- Job: the driven pulley on the hollow input shaft of a robot shoulder's 50 to 1 reducer. The shaft points down; its end face is the datum.
- Shaft: Ø32 outside, Ø19 bore, six M3 threads 4.5 deep on Ø25.5. The reducer's case begins 7 mm above the end face.
- Belt: HTD 3M, 9 mm wide, centred 7 mm below the face, from a 32-tooth pulley, to be geared down 1.5 to 1. It is slipped on from below with the pulley already in place.
- A cable sleeve, Ø17.7, which turns only with the arm, passes through the middle while the pulley spins.
- Load: 34 N m at the joint, so 34 / (50 x 0.7) = 0.97 N m here, as the reducer is about 70% efficient; up to 3,330 rpm.
- Dry, inside a closed base. 600 a year.

A ratio of 1.5 from 32 teeth means 48 teeth, 45.1 mm over the tips. Belt pull is only 0.97 / 0.0229 = 42 N, so 6061 bar is strong enough and keeps the spinning mass low. It is turned, then the round-bottomed grooves are milled.

The pulley centres itself on the shaft with a thin collar that reaches 2 mm up over its Ø32, well short of the reducer's case. A 4 mm web takes the six screws. Their heads sit in a Ø32 recess below it, inside the toothed rim, so nothing hangs under the belt. The web's 20 mm bore clears the cable sleeve by more than 1 mm all round.

The toothed face is 11 mm wide for the 9 mm belt. There are no flanges, because the belt has to slide on from below; the motor's pulley must guide it.

The part in FreeCAD (millimetres):

```python
"""Shoulder pulley. 48 teeth HTD 3M, screwed under the reducer's hollow input; origin at that face."""

import math
import FreeCAD as App
import Part
from FreeCAD import Vector

LEAD_IN = 0.5
CLEAR = {2.5: 2.9, 3: 3.4, 4: 4.5, 5: 5.5, 8: 9}  # ISO 273 medium
HTD = (3, 0.8, 0.38, ((0.35, 1.15), (0.65, 0.94), (0.88, 0.55), (0.92, 0)), 2, 0.3)  # HTD 3M
SHOULDER_BELT = (HTD, 94, 32, 48, 9)
TOOTH_TIP = 0.3


def pitch_radius(form, teeth):
    return form[0] * teeth / (2 * math.pi)


def polar(r, angle):
    return Vector(r * math.cos(math.radians(angle)), r * math.sin(math.radians(angle)), 0)


def bolt_circle(d, count, start=0):
    return [polar(d / 2, start + k * 360 / count) for k in range(count)]


SHOULDER_Z = 180
UNIT_BORE = 19
UNIT_IN_D = 32
UNIT_IN_Z = -35.5
INPUT_SCREWS = bolt_circle(25.5, 6)
INPUT_PULLEY_Z, INPUT_PULLEY_FACE, INPUT_PULLEY_WEB, INPUT_PULLEY_D = 132, 11, 4, 38


def section(*points):
    """Half a section to revolve: corners (diameter, z)."""
    corners = [Vector(d / 2, 0, z) for d, z in points]
    return Part.Face(Part.makePolygon(corners + corners[:1]))


def rim(form, count):
    return round(2 * (pitch_radius(form, count) - form[2]), 2)


def toothed_rim(form, count):
    """A pulley's plan, with the tips of its teeth rounded."""
    r = rim(form, count) / 2
    groove = form[4] / 2
    groove_at, tip_at = r - form[5], r - TOOTH_TIP
    reach = groove + TOOTH_TIP
    # angle from the middle of a groove to the centre of a tip's rounding
    half = math.degrees(math.acos((groove_at**2 + tip_at**2 - reach**2) / (2 * groove_at * tip_at)))
    step = 360 / count
    edges = []
    for k in range(count):
        angle = k * step
        centre = polar(groove_at, angle)
        rounds = []
        for a in (angle - half, angle + half):
            tip = polar(tip_at, a)
            inward = (centre - tip) * (1 / reach)
            middle = polar(1, a) + inward
            middle.normalize()
            rounds.append((polar(r, a), tip + middle * TOOTH_TIP, tip + inward * TOOTH_TIP))
        (start, mid_1, side_1), (end, mid_2, side_2) = rounds
        edges += [
            Part.Arc(start, mid_1, side_1).toShape(),
            Part.Arc(side_1, polar(groove_at - groove, angle), side_2).toShape(),
            Part.Arc(side_2, mid_2, end).toShape(),
            Part.Arc(end, polar(r, angle + step / 2), polar(r, angle + step - half)).toShape(),
        ]
    return Part.Face(Part.Wire(edges))


low = INPUT_PULLEY_Z - SHOULDER_Z - UNIT_IN_Z
top = low + INPUT_PULLEY_FACE

plan = toothed_rim(HTD, SHOULDER_BELT[3])
plan.translate(Vector(0, 0, low))
pulley = plan.extrude(Vector(0, 0, INPUT_PULLEY_FACE))

collar = Part.makeCylinder(INPUT_PULLEY_D / 2, 2 - top, Vector(0, 0, top))
collar = collar.makeChamfer(LEAD_IN, [e for e in collar.Edges if abs(e.CenterOfMass.z - 2) < 1e-6])
pulley = pulley.fuse(collar).removeSplitter()

# the hollow on both sides of the web, with its lead-ins
hollow = section((0, low), (UNIT_IN_D + 2 * LEAD_IN, low), (UNIT_IN_D, low + LEAD_IN),
                 (UNIT_IN_D, -INPUT_PULLEY_WEB), (UNIT_BORE + 1, -INPUT_PULLEY_WEB), (UNIT_BORE + 1, 0),
                 (UNIT_IN_D, 0), (UNIT_IN_D, 2 - LEAD_IN), (UNIT_IN_D + 2 * LEAD_IN, 2), (0, 2))
pulley = pulley.cut(hollow.revolve(Vector(0, 0, 0), Vector(0, 0, 1), 360))

for at in INPUT_SCREWS:
    pulley = pulley.cut(Part.makeCylinder(CLEAR[3] / 2, INPUT_PULLEY_WEB, at - Vector(0, 0, INPUT_PULLEY_WEB)))

result = pulley
Part.show(result)
```
